This floor carries everything inside a benchtop plasma cleaner. In mm, x from the cabinet's middle, y from its front.

Frame: M5 nuts at x 0 and ±243, y 16, 233.3 and 444. Keep inside x ±254.6 (posts) and y 6.7 to 453.3 (panel tabs).

M5 screws from above: chamber x -214.5, -38.5, y 34, 252; generator x 85, 215, y 77, 343; deck x 58, 242, y 100.5, 392; pump port x -15, 45, y 426; valve x -19, 49, y 252.

M4 from above: filter x 150, y 359, 421; tube clips x -5, 33, y 130, 250, 335; match box (-216.5, 382); 120 mm fan, drawing upward, (-126.5, 115), screws 105 square.

M6 from below: transformer, 3.4 kg, 125 across, (-150, 345).

Six earth leads, reached from the sides. No 12 mm finger may reach the fan. 200 a year.

Most modules are screwed down from above, so the floor needs its own threads: 13 M4 and 16 M5 nuts are pressed in from below, and nobody has to hold a loose nut. One flat S235 blank, laser cut, takes all their holes in one set-up.

It measures 504 x 440 mm and clears the posts by 2.6 mm and the panel tabs by 3.3 mm. The sheet is 3.04 mm thick. The transformer's 33 N on a strip 125 mm wide, less its 6.6 mm screw hole, over the 211 mm between the middle and rear frame screws, gives 33 × 211 / 4 / (118 × 3.04² / 6) = 10 MPa.

The nine frame holes are 6 mm for M5 screws, which allows for a welded frame that is slightly out.

Under the fan, five rings of slots are cut into the sheet itself. They are 4 mm wide, so a finger cannot enter.

The floor is zinc plated, not painted, because six pressed-in M4 studs make their earth connections through it. They stand at x ±243, within reach of the side openings.

The model, in CadQuery:

```python
"""Floor."""

import math
import cadquery as cq


def corners(a, b, at=(0, 0)):
    """The four corners of a rectangle with half sides a and b."""
    return [(at[0] + i * a, at[1] + j * b) for i, j in ((-1, -1), (1, -1), (1, 1), (-1, 1))]


def either_side(half, at=(0, 0)):
    return [(at[0] - half, at[1]), (at[0] + half, at[1])]


PLATE = 3.04
CLEAR = {3: 3.4, 4: 4.5, 5: 5.5, 6: 6.6, 8: 8.5}  # clearance holes
WIDE = {3: 4, 4: 5.5, 5: 6, 8: 9}  # clearance holes where welded or folded pieces meet
CLINCH = {3: (4.2, 6.3, 1.5), 4: (5.4, 7.9, 2), 5: (6.4, 8.7, 2)}  # clinch nuts: hole, body, height
KF_WEB = 3.9
DEPTH = 460
TUBE = 25.4
MID_Y = DEPTH / 2
PANEL_R = 3
RIVET_INSET = 3.3
FLOOR_W, FLOOR_D, FLOOR_SCREWS = 504, 440, (-243, 0, 243)  # it clears the posts and the welds of the corner tabs
EARTH_X = 243  # the floor's studs stand just inside the side openings
EARTH_FLOOR = [(side * EARTH_X, y) for side, y in
               ((1, 45), (-1, 415), (1, 358), (1, 420), (-1, 320), (1, 320))]  # front, rear, deck, inlet, sides
AXIS_X, AXIS_Z = -126.5, 221
LENGTH = 270
SEAL_Y = -15  # the face on which the door shuts
END_Y = SEAL_Y + LENGTH
END_T = 15
BACK_Y = END_Y + END_T
STUB_L, STUB_ROOT = 36, 73.5  # KF stubs; radius at which stubs end inside the shell
PUMP_Y, PUMP_DIP = 200, 30  # the pump stub leaves to the right, this many degrees under the level
CRADLE_X = 88
FRONT_FOOT_Y = 34
REAR_FOOT_Y = 252
CHAMBER_FAN_AT = (AXIS_X, 115)  # it blows room air up through the floor and round the shell
VALVE_A = 50
PUMP_WAY = cq.Vector(math.cos(math.radians(PUMP_DIP)), 0, -math.sin(math.radians(PUMP_DIP)))
PUMP_FACE = cq.Vector(AXIS_X, PUMP_Y, AXIS_Z) + PUMP_WAY * (STUB_ROOT + STUB_L)
PIPE_X = (PUMP_FACE + PUMP_WAY * (KF_WEB + VALVE_A)).x
PORT_FOOT_X = 30
PORT_FOOT_Y = 426
STAND_FOOT_X = 34
STAND_FOOT_Y = 252
GAS_RUNS = (6, 22)
CLIPS_Y = (335, 250, 130)
CLIP_SCREW = 11
BOX_PILLAR = (-90, 112)
GENERATOR_AT = (150, 210)
GENERATOR_SCREWS = corners(65, 133)
TRANSFORMER_AT = (-150, 345)
FILTER_AT = (150, 390)
FILTER_SCREWS = [(0, -31), (0, 31)]
PILLARS = [(x, y) for x in (58, 242) for y in (100.5, 392)]  # the valve's coil and the generator slide out past them
FAN_SCREWS = corners(52.5, 52.5)
GRILLE_RADII = range(26, 56, 7)
GRILLE_SLOT = 4
GRILLE_SPOKE = 5


def shifted(points, at):
    return [(at[0] + x, at[1] + y) for x, y in points]


RAILS_Y = (TUBE / 2, MID_Y, DEPTH - TUBE / 2)
FLOOR_FIXINGS = [(x, y + (-RIVET_INSET if y > MID_Y else RIVET_INSET)) for y in RAILS_Y for x in FLOOR_SCREWS]
CRADLE_FIXINGS = [p for y in (FRONT_FOOT_Y, REAR_FOOT_Y) for p in either_side(CRADLE_X, (AXIS_X, y))]
PORT_FIXINGS, STAND_FIXINGS = either_side(PORT_FOOT_X, (PIPE_X, PORT_FOOT_Y)), either_side(STAND_FOOT_X, (PIPE_X, STAND_FOOT_Y))
GENERATOR_FIXINGS, FILTER_FIXINGS = shifted(GENERATOR_SCREWS, GENERATOR_AT), shifted(FILTER_SCREWS, FILTER_AT)
CLIP_FIXINGS = [(x + side * CLIP_SCREW, y) for x, side in zip(GAS_RUNS, (-1, 1)) for y in CLIPS_Y]
BOX_FIXING = shifted([BOX_PILLAR], (AXIS_X, BACK_Y))
FLOOR_NUTS = {4: FILTER_FIXINGS + CLIP_FIXINGS + shifted(FAN_SCREWS, CHAMBER_FAN_AT) + BOX_FIXING,
              5: CRADLE_FIXINGS + GENERATOR_FIXINGS + PILLARS + PORT_FIXINGS + STAND_FIXINGS}


def polar(r, angle, along=0):
    """The point at this radius and angle, moved along the tangent."""
    a = math.radians(angle)
    return (r * math.cos(a) - along * math.sin(a), r * math.sin(a) + along * math.cos(a))


def fan_grille(at=(0, 0)):
    """Rings of slots between four spokes."""
    slots = cq.Workplane("XY", origin=(at[0], at[1], 0))
    half = GRILLE_SLOT / 2
    for r in GRILLE_RADII:
        spoke = math.degrees((GRILLE_SPOKE + GRILLE_SLOT) / 2 / r)
        for quarter in range(45, 360, 90):
            start, middle, end = quarter + spoke, quarter + 45, quarter + 90 - spoke
            slots = (
                slots.moveTo(*polar(r + half, start))
                .threePointArc(polar(r + half, middle), polar(r + half, end))
                .threePointArc(polar(r, end, half), polar(r - half, end))
                .threePointArc(polar(r - half, middle), polar(r - half, start))
                .threePointArc(polar(r, start, -half), polar(r + half, start))
                .close()
            )
    return slots.extrude(PLATE)


floor = (
    cq.Workplane("XY")
    .center(0, MID_Y)
    .rect(FLOOR_W, FLOOR_D)
    .extrude(PLATE)
    .edges("|Z")
    .fillet(PANEL_R)
    .cut(fan_grille(CHAMBER_FAN_AT))
    .faces(">Z")
    .workplane(origin=(0, 0, 0))
    .pushPoints(FLOOR_FIXINGS)
    .hole(WIDE[5])
    .pushPoints(EARTH_FLOOR)
    .hole(4)
    .pushPoints([TRANSFORMER_AT])
    .hole(CLEAR[6])
)
for size, at in FLOOR_NUTS.items():
    floor = floor.pushPoints(at).hole(CLINCH[size][0])

result = floor
```
